- First gear on a small brushed motor, driving a crown gear at right angles.
- Datum: the motor's front face, on its axis.
- Shaft: 2 mm, knurled, ending at 9.5 mm. The motor's boss ends at 1.6 mm; another gear starts at 11.8 mm.
- Crown gear: nylon, 30 teeth of module 0.5. Its teeth lie between 6.5 and 7.8 mm from the face, with their tips 2.3 mm and their roots 3.45 mm from the motor's axis.
- Ratio needed: 3:1.
- Speed up to about 13,500 rpm; torque 3.6 mN·m when stalled.
- Greased, in a closed case. No key or screw on the shaft.
- Quantity: 200,000 a year.

A ratio of 3:1 against 30 teeth means 10 teeth. At stall they carry only 3.6/2.5 = 1.4 N, so plastic is strong enough, and acetal runs quietly and with low friction against nylon. At this volume the teeth are moulded, not cut.

Ten standard teeth would be weak at the root. The profile is therefore shifted outward by 0.3 module, which makes the tip 6.3 mm across and the root 4.05 mm. About 0.3 mm stays free at the tips and roots of the mesh.

The bore is 1.96 mm, for a press fit on the knurled shaft, with about 1 mm of wall under the teeth. A lead-in at the motor's end starts the shaft straight.

The gear is 5 mm long, from 4.5 to 9.5 mm on the shaft. That covers the crown's teeth with over 1.5 mm to spare at each end and gives the press fit enough length.

The model, in build123d:

```python
"""Pinion. Its origin is at the shaft's end, 9.5 mm from the motor's front face, and +z points to the motor."""

from functools import cache
from math import acos, cos, pi, radians, sin, tan
from build123d import *

DRAFT = 1.0
LEAD_IN = 0.3
MODULE, PRESSURE, SHIFT, THINNING = 0.5, 20, 0.3, 0.05
PINION_TEETH = 10
PINION_L = 5
PINION_BORE = 1.96
UP = (Align.CENTER, Align.CENTER, Align.MIN)
CUT = Mode.SUBTRACT


def lean(height, draft=DRAFT):
    return abs(height) * tan(radians(draft))


def post(d, z0, z1, draft=DRAFT, mode=Mode.ADD):
    """A round boss or hole, d across at z0, that narrows by its draft toward z1."""
    radii = d / 2, d / 2 - lean(z1 - z0, draft)
    with Locations((0, 0, min(z0, z1))):
        if draft:
            Cone(*(radii if z1 > z0 else radii[::-1]), abs(z1 - z0), align=UP, mode=mode)
        else:
            Cylinder(d / 2, abs(z1 - z0), align=UP, mode=mode)


def bore(d, z0, z1, draft=0):
    """A hole from z0 to z1, with a lead-in at z0."""
    post(d, z0, z1, draft, CUT)
    post(d + 2 * LEAD_IN, z0, z0 + (LEAD_IN if z1 > z0 else -LEAD_IN), 45, CUT)


def involute(angle):
    return tan(angle) - angle


def toothed(count, flank, first):
    """A wheel's outline from one flank: (radius, half the tooth's angle) at its root, foot, middle and tip."""
    def spot(k, side, radius, half):
        angle = first + 2 * pi * k / count + side * half
        return radius * cos(angle), radius * sin(angle)

    with BuildSketch(mode=Mode.PRIVATE) as wheel:
        with BuildLine():
            for k in range(count):
                left, right = ([spot(k, side, *point) for point in flank] for side in (-1, 1))
                for points in (left, right):
                    ThreePointArc(*points[-3:])
                    if len(points) > 3:
                        Line(*points[:2])
                Line(left[-1], right[-1])
                Line(right[0], spot(k + 1, -1, *flank[0]))
        make_face()
    return wheel.sketch


@cache
def spur(count):
    """Involute teeth: a pinion is shifted outward and has a tooth on +x, a wheel inward with a gap there."""
    shift, pressure = (SHIFT if count == PINION_TEETH else -SHIFT), radians(PRESSURE)
    pitch = MODULE * count / 2
    base, root, tip = pitch * cos(pressure), pitch - MODULE * (1.25 - shift), pitch + MODULE * (1 + shift)
    foot = max(base, root)
    at_base = (pi / 2 + 2 * shift * tan(pressure) - THINNING / MODULE) / count + involute(pressure)
    flank = [(r, at_base - involute(acos(base / r))) for r in (foot, 0.55 * foot + 0.45 * tip, tip)]
    return toothed(count, [(root, at_base)] + flank, 0 if shift > 0 else pi / count)


@cache
def make_pinion():
    with BuildPart() as pinion:
        extrude(spur(PINION_TEETH), PINION_L)
        bore(PINION_BORE, PINION_L, 0)
    return pinion.part


result = make_pinion()
```
